Please design the right front upright of the cage on a 12.5 kg field robot. The cage carries the seed meter, and people will lift the robot by it.

Measure heights from the rail flange on which the post stands, and distances from the post's outer vertical edge. On its right side it meets the rail's wall, with a hole at height 12, and the cage's side member, with a hole at 342. On its front side a crossbar lies behind it, with holes at 245.5 and 259.5, and the front top member lies before it, with a hole at 342. All holes are 4.1 mm and 13 mm from the edge. The front top member also rests on the post's end at 350.

A battery tray begins 25.5 mm inward from the right face. The floor's opening reaches 28 mm back from the front face.

Carried by two posts, the robot pulls each with 62 N. Dusty field; one a year.

The neighbours lie on two faces at right angles, so an angle section meets them all without brackets. I use 25 x 25 x 2 mm 6063-T6, sawn to 350 mm, drilled in a jig and anodised.

The leg size comes from the room. Twenty-five millimetres passes the battery tray by 0.5 mm and leaves 3 mm in the floor's opening, while the holes at 13 mm sit near the middle of each leg.

The side leg has holes at 12 and 342 mm. The front leg has them at 245.5, 259.5 and 342 mm. This makes the post handed: the left one needs the two legs' holes exchanged.

All holes are 4.1 mm for 4 mm rivets. One rivet at the foot carries the 62 N with 62 / 12.6 = 5 MPa in shear. The pair at the crossbar, 14 mm apart, does more than carry load: it keeps that joint from turning, which stiffens the cage against leaning sideways.

CAD program (CadQuery, mm):

```python
"""Right front post, lying along x with its outer edge on the axis: foot at x = -175, top at x = 175, front leg along y, side leg along z."""

import cadquery as cq

TYRE_D = 203
AXLE_Z = TYRE_D / 2
BLOCK_HEIGHT = 15
LEG = 25
WALL = 2
POST_L = 350
RAIL_Z = AXLE_Z + BLOCK_HEIGHT
FLANGE_Z = RAIL_Z + WALL
POST_TOP = FLANGE_Z + POST_L
RIVET_HOLE = 4.1
GAUGE = 13  # from an angle's heel to its line of rivets
LOW_RIVET_Z, TOP_RIVET_Z, BAR_RIVET_Z = RAIL_Z + 14, POST_TOP - 8, (364, 378)

POST_MID = FLANGE_Z + POST_L / 2


def post_holes(*heights):
    return [(z - POST_MID, GAUGE) for z in heights]


bar = (
    cq.Workplane("YZ")
    .polyline([(0, 0), (LEG, 0), (LEG, WALL), (WALL, WALL), (WALL, LEG), (0, LEG)])
    .close()
    .extrude(POST_L / 2, both=True)
)

front_holes = (
    cq.Workplane("XY")
    .pushPoints(post_holes(*BAR_RIVET_Z, TOP_RIVET_Z))
    .circle(RIVET_HOLE / 2)
    .extrude(WALL)
)

side_holes = (
    cq.Workplane("XZ")
    .pushPoints(post_holes(LOW_RIVET_Z, TOP_RIVET_Z))
    .circle(RIVET_HOLE / 2)
    .extrude(-WALL)
)

result = bar.cut(front_holes).cut(side_holes)
```
